- Carries the glass code disc of a motor's encoder and is driven by the motor through a coupling.
- Datum: axis and the disc's seat; lengths run from there toward the motor.
- Disc: 39 across, 1 thick, bore 10, on the side away from the motor. It runs 0.2 from a mask, and is centred under a microscope and glued.
- Bearings: two, 8 x 19 x 6, with a 1 mm spacer, from 2.7 to 15.7. The inner rings' shoulders are 11.5 across. With them on, the shaft enters the housing from the motor's side, through a lip of 16 bore that stands from 1.2 to 2.7; the disc follows from the other side.
- Coupling: a cross of two bars. One has sprung ribs for a 3.5 wide slot. Its end stands at 19.3 and floats 0.6 either way; it is fitted blind. The other lies across it from 23.8 on, in the motor's shaft, and floats with it.
- The motor's shaft ends at 24.7.
- Up to 4,000 rpm, about 70 C, near grease.
- 20,000 a year.

The 0.2 gap asks for a disc seat that runs true to the bearings. So every diameter and the seat are turned in one chucking from 303 stainless, which cuts cleanly and needs no plating. The slot is then milled, and the bearing seat ground to 8.004 for a light press, with a relief groove at its shoulder. It is plunge-ground without centres, guided by its own turned surface, so that it stays true to the disc's seat.

The disc sits on a 15 mm flange, which passes the housing's lip with 0.5 all round. Its pilot is 9.7 in the 10 mm bore; that play is deliberate, since the disc's track is centred by eye and not by its hole. The shoulder behind is 11 across, so it bears on the inner ring only.

Past the bearings the nose drops to 7.9, so they slide over it freely. It ends at 22.9, 1.8 short of the motor's shaft and 0.9 short of the coupling's other bar, of which the float leaves 0.3. The slot's floor at 18.7 leaves the coupling its 0.6 of float, and a 0.6 chamfer at the mouth finds the bar blind.

The part in FreeCAD (millimetres):

```python
"""Encoder shaft, with z = 0 on the disc's seat and z toward the motor. The stations named _Z run from the motor's flange face instead."""

import FreeCAD as App
import Part
from FreeCAD import Vector

LEAD_IN = 0.5
FRONT_LEN = 15.5
SHEET, STATOR_SHEETS = 0.5, 120  # the stack is gauged under the press to 60 +-0.25, with a sheet more or less
REAR_LEN = 31.5
RELIEF_DEPTH = 0.2
TAIL_Z = -97.5
DRIVE_SLOT = 3.5
DRIVE_SLOT_DEPTH = 4.2
DRIVE_SLOT_LEAD = 0.6
SPIGOT_FLOOR = 4
ENCODER_BEARING, ENCODER_WAVE = (8, 19, 6, 11.5), (18.6, 15.3, 0.25, 1)  # 698; the washer is 1.9 high when free
BEARING_SPACER, BORE_CLIP, BORE_CLIP_EDGE = (8, 14, 1), (20, 1.1, 1, 4.1, 2.2, 2, 5), 1.5  # DIN 988; DIN 472: groove, its width, thickness, lug, back, hole, gap
POST_H, DETECTOR_SHIM = 11.5, (3, 6, 0.5)  # DIN 988, chosen from 0.1 to 0.9 to set the disc's gap
CROSS_H = 4.5
CROSS_FLOAT = 0.6
STUB_SHOULDER_D = 11
STUB_FLANGE_D = 15
STUB_FLANGE_T = 1.5
STUB_PILOT_LEN = 2
STUB_NOSE_D = 7.9
STUB_FIT = 0.004
STUB_RELIEF_W = 0.8
DISC_BORE = 10
DISC_GAP = 0.2
DISC_PLAY = 0.3
BOARD_T = 1.6
ARRAY_H = 0.9
MASK_T = 0.5
STACK_LEN = STATOR_SHEETS * SHEET
STACK_Z = -FRONT_LEN
REAR_Z = STACK_Z - STACK_LEN
BASE_Z = REAR_Z - REAR_LEN
CROSS_Z = TAIL_Z + DRIVE_SLOT_DEPTH - CROSS_FLOAT - CROSS_H
STUB_Z = 2 * CROSS_Z - TAIL_Z
BORE_CLIP_Z = BASE_Z + SPIGOT_FLOOR - BORE_CLIP_EDGE
ENCODER_BEARING_Z = BORE_CLIP_Z - BORE_CLIP[2] - ENCODER_WAVE[3]
LIP_Z = ENCODER_BEARING_Z - 2 * ENCODER_BEARING[2] - BEARING_SPACER[2]
POST_Z = BASE_Z - POST_H
DETECTOR_Z = POST_Z - DETECTOR_SHIM[2]
DISC_Z = DETECTOR_Z - BOARD_T - ARRAY_H - MASK_T - DISC_GAP


def half_section(points):
    """A section through the axis, from (radius, z) corners."""
    corners = [Vector(0, r, z) for r, z in points]
    return Part.Face(Part.makePolygon(corners + corners[:1]))


STUB_SEAT_D = ENCODER_BEARING[0] + STUB_FIT
STUB_RELIEF = (ENCODER_BEARING[0] - 2 * RELIEF_DEPTH, LIP_Z - DISC_Z, STUB_RELIEF_W)  # diameter, rear flank, width


def stub_outline():
    """(radius, z) from the slotted end to the flange's rim; z = 0 on the disc's seat."""
    nose, seat, end, start = STUB_NOSE_D / 2, STUB_SEAT_D / 2, STUB_Z - DISC_Z, ENCODER_BEARING_Z - DISC_Z
    relief_d, shoulder, relief_w = STUB_RELIEF
    return [
        (nose - 0.3, end),
        (nose, end - 0.3),
        (nose, start + LEAD_IN),
        (seat, start),
        (seat, shoulder + relief_w),
        (relief_d / 2, shoulder + relief_w),
        (relief_d / 2, shoulder),
        (STUB_SHOULDER_D / 2, shoulder),
        (STUB_SHOULDER_D / 2, STUB_FLANGE_T),
        (STUB_FLANGE_D / 2, STUB_FLANGE_T),
    ]


end, pilot = STUB_Z - DISC_Z, (DISC_BORE - DISC_PLAY) / 2
section = half_section([(0, end), *stub_outline(), (STUB_FLANGE_D / 2, 0), (pilot, 0), (pilot, 0.3 - STUB_PILOT_LEN), (pilot - 0.3, -STUB_PILOT_LEN), (0, -STUB_PILOT_LEN)])
stub = section.revolve(Vector(0, 0, 0), Vector(0, 0, 1), 360)

# the drive slot, with a lead-in that finds the cross blind
half = [(DRIVE_SLOT / 2, end - DRIVE_SLOT_DEPTH), (DRIVE_SLOT / 2, end - DRIVE_SLOT_LEAD), (DRIVE_SLOT / 2 + DRIVE_SLOT_LEAD, end)]
corners = [Vector(x, -STUB_NOSE_D, z) for x, z in half + [(-x, z) for x, z in half[::-1]]]
slot = Part.Face(Part.makePolygon(corners + corners[:1])).extrude(Vector(0, 2 * STUB_NOSE_D, 0))

result = stub.cut(slot)
Part.show(result)
```
